Where an aileron begins, the wing of an unmanned aeroplane is left with an open end, and this part closes it and keeps the two 1.2 mm skins apart. Measured aft from the aileron's hinge axis, a 3 mm rear spar has its rear face at -13 mm and offers a slot from 2.6 mm below to 4.1 mm above the axis; the space between the skins shrinks from about 25 mm there to 5 mm at 56 mm, and a trailing-edge wedge begins at 62 mm. The aileron turns 20° each way and needs 1.6 mm of free space at its end for heat growth, air pressure on the part is below 1 N, rain reaches its outer face, and 400 are used a year.

With less than 1 N of air load, this rib is a spacer and a lid. A flat profile of 3 mm birch plywood, cut by laser, does both, and it is painted because the open gap beside the aileron exposes it to rain.

A tenon 6.5 mm high and 3 mm long enters the slot in the rear spar. It sets the rib's height and position before the skins are closed, so no jig is needed.

The profile follows the inside of both skins, with 0.15 mm for glue. It ends 56 mm behind the hinge, 6 mm short of the wedge, where it is still about 5 mm high. The outer face is flat, with nothing standing out into the aileron's 1.6 mm gap.

The part in OpenSCAD (millimetres):

```openscad
// Inner cove rib.

$fn = 96;
eps = 0.01;

WING_WALL = 1.2;
CAP = 1.0;
GLUE = 0.15;  // bond line between a skin and what it is laid on
ALL = [-3000, 3000];
SPAN = 2900;
ROOT_X = 150;
PANEL = SPAN / 2 - ROOT_X;
ROOT_CHORD = 462;
TIP_CHORD = 340;
TIP_SWEEP = 44;
// near NACA 3415 to 3411
CAMBER = 0.032;
ROOT_THICK = 0.15;
TIP_THICK = 0.11;
WING_EDGE = 2.8;
RIB_T = 3;
AILERON_CHORD = 68;   // at the root end
AILERON_START = 1.1;  // along the hinge
AILERON_FROM = [440, 364];
AILERON_TO = [1210, 335];
AILERON_Z = 5.8;
SPAR_AHEAD = 13;
END_GAP = 1.6;  // at the aileron's root

function heading(start, end) = atan2(end.y - start.y, end.x - start.x);
function mix(a, b, share) = a + (b - a) * share;

// The hinge's origin and directions, in the wing's frame
AILERON_HINGE = [AILERON_FROM.x, AILERON_FROM.y, AILERON_Z];
HINGE_ANGLE = heading(AILERON_FROM, AILERON_TO);
ALONG = [cos(HINGE_ANGLE), sin(HINGE_ANGLE), 0];
ACROSS = [-sin(HINGE_ANGLE), cos(HINGE_ANGLE), 0];

// Half thickness of a four-digit NACA section, for a thickness of 1.
function naca(share) =
    5 * (0.2969 * sqrt(share) - 0.126 * share - 0.3516 * pow(share, 2)
         + 0.2843 * pow(share, 3) - 0.1036 * pow(share, 4));

// A point on a wing section: u runs from 1 (top of the trailing edge)
// through 0 (leading edge) to -1 (bottom of the trailing edge).
function foil_point(u, x, lead, chord, camber, thick, edge) =
    let (
        share = u * u,
        rise = camber * chord * (1 - pow((share - 0.4) / (share < 0.4 ? 0.4 : 0.6), 2)),
        half = thick * naca(share) + edge / 2 * share
    )
    [x, lead + chord * share, rise + (u < 0 ? -half : half)];

// A wing section at x, moved inward by inset.
function foil(x, lead, chord, camber, thick, edge, inset, count = 200) = [
    for (k = [-count : count])
        let (
            u = -sign(k) * pow(abs(k / count), 1.15),
            step = foil_point(u + 1e-4, x, lead, chord, camber, thick, edge)
                 - foil_point(u - 1e-4, x, lead, chord, camber, thick, edge),
            way = step / norm(step)
        )
        foil_point(u, x, lead, chord, camber, thick, edge) + [0, way.z, -way.y] * inset
];

// Leading edge and chord at a station.
function wing_lead(x) = TIP_SWEEP * x / PANEL;
function wing_chord(x) = mix(ROOT_CHORD, TIP_CHORD, x / PANEL);
function wing_thick(x) = mix(ROOT_THICK * ROOT_CHORD, TIP_THICK * TIP_CHORD, x / PANEL);

function wing_foil(x, inset) =
    foil(x, wing_lead(x), wing_chord(x), CAMBER, wing_thick(x), WING_EDGE, inset);

// The wing's section square to the hinge, at a station along it.
module outline(station, inset) {
    root = wing_foil(-20, inset);
    tip = wing_foil(PANEL + 30, inset);
    polygon([
        for (i = [0 : len(root) - 1])
            let (
                share = (station - (root[i] - AILERON_HINGE) * ALONG)
                        / ((tip[i] - root[i]) * ALONG),
                p = mix(root[i], tip[i], share) - AILERON_HINGE
            )
            [p * ACROSS, p.z]
    ]);
}

// A flat piece, with its middle at z = 0.
module plate(thickness) {
    linear_extrude(height = thickness, center = true) children();
}

// A rectangle between the given pairs of limits.
module between(x, y) {
    translate([x[0], y[0]]) square([x[1] - x[0], y[1] - y[0]]);
}

AILERON_BAY = AILERON_START - CAP - END_GAP;
REAR_TENON = [-2.5, 4];
COVE_RIB = AILERON_BAY - RIB_T / 2 - 0.1;

plate(RIB_T) {
    union() {
        intersection() {
            outline(COVE_RIB + RIB_T / 2, WING_WALL + GLUE);
            between([-SPAR_AHEAD, AILERON_CHORD - 12], ALL);
        }
        between([-SPAR_AHEAD - RIB_T, -SPAR_AHEAD + eps], REAR_TENON);
    }
}
```
